A drone's camera tilts between a motor at one end and a small ball bearing at the other. This piece is the journal for the bearing and the cover over that end.

Measure along the tilt axis, inward from the outer face of the fixed yoke:

- Yoke eye: 1.5 thick at its top and bottom edges, where the outer face is measured from, 15.4 across, with a 4.0 hole. For draft, each face stands 0.12 prouder at mid-height.
- Bearing: bore 4.0, from 2.2 to 4.2 inward.
- A video cable 0.8 thick comes out of the camera along the axis and must turn rearward along the yoke. Its plug is already fitted and can't pass a small hole.
- Outside, stay within 2.5 of the yoke's face, because the nose passes close by.

It carries half of a camera of about 10 g, tilting over 115°, and must outlast a 1 m fall of the drone. It is in plain view. 60,000 a year.

Cable and journal want the same place, so the journal is a tube with a slit. The spigot is 3.88 across, which leaves 0.06 a side for adhesive in both eye and bearing, and it reaches the bearing's far face. Its bore is 1.8. The slit is 1.0 wide at the spigot's tip, narrows with its draft to 0.9 at the root, and runs out through the cap's rim, so the piece slips over the 0.8 cable sideways and the plug never has to pass.

The load is about 0.05 N at rest. If a 1 m fall is stopped within 2 mm, it is 500 times that, about 25 N. Acting 1.6 from the eye, this bends the slit tube with about 10 MPa, against a yield of about 50. So PC-ABS is ample, and one moulding makes journal and cover together.

The cap is a shallow dish about 15 across and 2.2 high, with a 1 mm rounding on its outer edge. Inside, a hollow 1.1 deep gives the cable room to turn and leave rearward. Dish, spigot and slit all draw along the axis, so the mould needs no slide.

CAD program (CadQuery, mm):

```python
"""Idler cap. Its slotted spigot is the camera's second journal and leads the video cable in.

The origin is the camera's centre, on the tilt axis. The yoke's outer face lies at x = -13.6; +x points inward, +y rearward.
"""

import math
import cadquery as cq

GLUE_GAP = 0.06
BARREL_X = (-11.4, 11.2)
RING_R = 7.7
LINK_T = 1.5
IDLER_X, IDLER_BEARING, IDLER_CAP_T = -12.1, (4, 7, 2), 2.2


def tan(angle):
    return math.tan(math.radians(angle))


x, (bore, _, width) = IDLER_X - LINK_T - 0.14, IDLER_BEARING
outer = x - IDLER_CAP_T
floor = outer + 1.1

cap = (
    cq.Workplane("YZ", origin=(outer, 0, 0))
    .circle(RING_R - 0.3)
    .extrude(IDLER_CAP_T, taper=-4)
    .faces("<X")
    .edges()
    .fillet(1)
)

recess = cq.Workplane("YZ", origin=(floor, 0, 0)).circle(RING_R - 1.4).extrude(x + 1 - floor)
spigot = (
    cq.Workplane("YZ", origin=(outer + 1, 0, 0))
    .circle(bore / 2 - GLUE_GAP)
    .extrude(BARREL_X[0] + width - (outer + 1))
)
cable_hole = cq.Workplane("YZ", origin=(floor, 0, 0)).circle(0.9).extrude(-floor, taper=-0.6)

inset = -floor * tan(0.6)
slot = (
    cq.Workplane("YZ", origin=(0, 6, 0))
    .rect(12, 1.2)
    .workplane(offset=floor)
    .rect(12 - 2 * inset, 1.2 - 2 * inset)
    .loft(ruled=True)
)

result = cap.cut(recess).union(spigot).cut(cable_hole).cut(slot)
```
